This is the frame of a small linear stage, 378 mm long; 1,500 are needed a year. Measure x from mid-length, y from the centreline and z from the underside. A 15 mm wide, 344 mm long rail lies at z 7, centred on x 16, with six M4 screws 60 mm apart. A bearing housing 56 mm wide covers x -187 to -125 at z 9.5, with M5 screws at x -181 and -163 and 4 mm dowels at x -172, all at y ±15; it passes on 1.5 kN along x, acting at z 61.

Each end takes a plate with M5 screws at y ±34.5, z 21 and 51.5, and 4 mm dowels at y ±36.5, z 30. A carriage 56 mm wide runs inside and crosses over the walls at z 58.5. A 9 mm grease nozzle must reach x 113.2, z 29.7 from the +y side. Users fix frames and sensors anywhere along the length with nuts 8 mm wide and 4 mm thick.

The same section serves the whole length, and users want fixings anywhere along it, so the base is a 6063-T6 extrusion: a channel 82 mm wide and 57 mm high, 1.5 mm under the carriage's crossing.

Six T-slots, 5.6 mm open and 8.5 mm wide inside, keep the 8 mm nuts from turning. The four end screw ports are drawn in the die at tapping size, so they only need threads. The walls are 11.5 mm thick at the ports and 9 mm between them, down to 2.5 mm behind the upper slots.

A die can't hold the heights that the rail and housing need. Both seats are therefore milled into the 10 mm floor: the rail's to z 7 and 15.05 mm wide, which also keeps the rail straight, and the housing's to z 9.5, open to the motor end. Dowel holes are 3.97 mm for a press fit. One 10 mm hole through the +y wall lets the grease nozzle in.

The model, in CadQuery:

```python
"""Base."""

import cadquery as cq

LENGTH = 400
PLATE_T = 11
BODY_L = LENGTH - 2 * PLATE_T
END_X = BODY_L / 2
BASE_HALF = 41
WALL_Z = 57
WALL_BEVEL = 2.5
COVER_HALF = BASE_HALF - WALL_BEVEL
EDGE = 0.4  # broken edges and the mouths of holes
DIE_R = 0.5  # least corner of an extrusion
CARRIAGE_X = 26
TAP_DRILL = {3: 2.5, 4: 3.3, 5: 4.2}
DOWEL_PRESS = 3.97
DOWEL_IN = 6.5  # in the base
SLOT_OPEN, SLOT_LIP, SLOT_W, SLOT_DEPTH = 5.6, 1.8, 8.5, 6.5  # for square nuts DIN 557 M5
LOWER_SLOT_Z, UPPER_SLOT_Z = 12.5, 42.5
BOTTOM_SLOT_Y = 25
GROOVES_Z, GROOVE_W, GROOVE_DEPTH = (23.5, 36.5), 2.4, 1
CHANNEL_HALF, FLOOR_Z = 29.5, 10
WAIST_Y, WAIST_Z = 32, (26, 47)  # the walls are thinner between their screw ports
PORTS = [(s * 34.5, z) for s in (-1, 1) for z in (21, 51.5)]  # M5
PORT_THREAD = 13
END_DOWELS = [(s * 36.5, 30) for s in (-1, 1)]  # one in each wall
RAIL_Z, RAIL_SEAT_W = 7, 15.05
HOUSING_Z, HOUSING_SEAT_R = 9.5, 5
RAIL_X = 16
RAIL_PITCH, RAIL_SCREWS = 60, 6
RAIL_HOLES = [(k - (RAIL_SCREWS - 1) / 2) * RAIL_PITCH for k in range(RAIL_SCREWS)]
BLOCK_H = 28
BLOCK_L = 39.4
BLOCK_CAP_L = 9
BLOCK_X = 31  # each way from the middle of the carriage
BLOCK_Z = RAIL_Z + BLOCK_H
NIPPLE_Z = BLOCK_Z - 5.3
SADDLE_X = (-25, 38)  # the bumper face and the nut's face
FOOT_X = (-50, 57)
HOUSING_X = -125
HOUSING_HALF = 28
HOUSING_SEAT_HALF, HOUSING_SEAT_END = HOUSING_HALF + 0.5, HOUSING_X + HOUSING_SEAT_R
HOUSING_BOLTS = [(x, s * 15) for x in (-56, -38) for s in (-1, 1)]
HOUSING_DOWELS = [(-47, s * 15) for s in (-1, 1)]
BUMPER_L = 12
TRAVEL = (HOUSING_X + BUMPER_L - SADDLE_X[0] - CARRIAGE_X, END_X - BUMPER_L - FOOT_X[1] - CARRIAGE_X)
GREASE_HOLE_D = 10  # for the slim nozzle of the blocks' M4 nipples: one hole, through the +y wall
SIDE_NIPPLE_X = (BLOCK_L + BLOCK_CAP_L) / 2 - BLOCK_X
SIDE_HOLE_X = CARRIAGE_X + TRAVEL[1] + SIDE_NIPPLE_X


def both_sides(half):
    """The corners (y, z, radius) of a symmetric section, from those of its +y half."""
    return half + [(-y, z, r) for y, z, r in reversed(half)]


def outline(corners):
    """A sketch of a polygon whose corners (u, v, radius) are rounded."""
    points = [c[:2] for c in corners]
    sketch = cq.Sketch().polygon(points + points[:1])
    for radius in sorted({c[2] for c in corners} - {0}):
        spots = [cq.Vector(*c[:2]) for c in corners if c[2] == radius]
        sketch = (
            sketch.reset()
            .vertices()
            .filter(lambda v: any((v.Center() - s).Length < 1e-6 for s in spots))
            .fillet(radius)
        )
    return sketch.reset()


def on_end(way):
    """The workplane (y, z) on the end face that looks along way (+1 or -1); y is mirrored at -1."""
    return cq.Workplane(cq.Plane(origin=(way * END_X, 0, 0), xDir=(0, way, 0), normal=(way, 0, 0)))


def on_top(z, x0=0):
    """The workplane (x, y) on a face at z that looks up."""
    return cq.Workplane("XY", origin=(x0, 0, z))


def bore(body, plane, spots, d, depth, mouth):
    """The body with a hole at each spot on the plane, with a 45 degree lead-in."""
    return body.copyWorkplane(plane).pushPoints(spots).cskHole(d, d + 2 * mouth, 90, depth)


def slot_corners():
    """A T-slot, as (along the face, into the face, radius)."""
    half = [(SLOT_W / 2, SLOT_DEPTH), (SLOT_W / 2, SLOT_LIP), (SLOT_OPEN / 2, SLOT_LIP), (SLOT_OPEN / 2, 0)]
    return [(-a, d, EDGE) for a, d in reversed(half)] + [(a, d, EDGE) for a, d in half]


def base_corners():
    """The base's section."""
    def side_slot(z):
        return [(BASE_HALF - d, z + a, r) for a, d, r in slot_corners()]

    def groove(z):
        return [(BASE_HALF, z - GROOVE_W / 2, DIE_R), (BASE_HALF - GROOVE_DEPTH, z, DIE_R), (BASE_HALF, z + GROOVE_W / 2, DIE_R)]

    slope, seat = WAIST_Y - CHANNEL_HALF, RAIL_SEAT_W / 2
    return both_sides([
        *[(BOTTOM_SLOT_Y + a, d, r if d else 0) for a, d, r in slot_corners()],
        (BASE_HALF - EDGE, 0, 0), (BASE_HALF, EDGE, 0),
        *side_slot(LOWER_SLOT_Z), *groove(GROOVES_Z[0]), *groove(GROOVES_Z[1]), *side_slot(UPPER_SLOT_Z),
        (BASE_HALF, WALL_Z - WALL_BEVEL, 1), (COVER_HALF, WALL_Z, 1), (CHANNEL_HALF, WALL_Z, 1),
        (CHANNEL_HALF, WAIST_Z[1] + 1, 1), (WAIST_Y, WAIST_Z[1] + 1 - slope, 1), (WAIST_Y, WAIST_Z[0] - 1 + slope, 1), (CHANNEL_HALF, WAIST_Z[0] - 1, 1),
        (CHANNEL_HALF, FLOOR_Z, DIE_R), (seat + EDGE, FLOOR_Z, 0), (seat, FLOOR_Z - EDGE, 0), (seat, RAIL_Z, 0),
    ])


def base_section():
    return outline(base_corners()).push(PORTS).circle(TAP_DRILL[5] / 2, mode="s").reset()


base = cq.Workplane("YZ").placeSketch(base_section()).extrude(END_X, both=True)

# Milled seat of the bearing housing, open to the motor end
housing_seat = (
    cq.Workplane("XY")
    .box(HOUSING_SEAT_END + END_X, 2 * HOUSING_SEAT_HALF, FLOOR_Z - HOUSING_Z, centered=(False, True, False))
    .edges("|Z and >X")
    .fillet(HOUSING_SEAT_R)
    .translate((-END_X, 0, HOUSING_Z))
)
base = base.cut(housing_seat)

# Threads and dowel holes of rail, housing and end plates
base = bore(base, on_top(RAIL_Z, RAIL_X), [(x, 0) for x in RAIL_HOLES], 4, RAIL_Z, EDGE)
base = bore(base, on_top(HOUSING_Z, HOUSING_X), HOUSING_BOLTS, 5, HOUSING_Z, EDGE)
base = bore(base, on_top(HOUSING_Z, HOUSING_X), HOUSING_DOWELS, DOWEL_PRESS, HOUSING_Z, EDGE)
for way in (-1, 1):
    base = bore(base, on_end(way), PORTS, 5, PORT_THREAD, EDGE)
    base = bore(base, on_end(way), END_DOWELS, DOWEL_PRESS, DOWEL_IN + 1, EDGE)

# Grease hole for the leading block
wall = cq.Workplane(cq.Plane(origin=(SIDE_HOLE_X, BASE_HALF, NIPPLE_Z), xDir=(1, 0, 0), normal=(0, 1, 0)))
base = base.copyWorkplane(wall).pushPoints([(0, 0)]).hole(GREASE_HOLE_D, BASE_HALF - CHANNEL_HALF + 1)

result = base
```
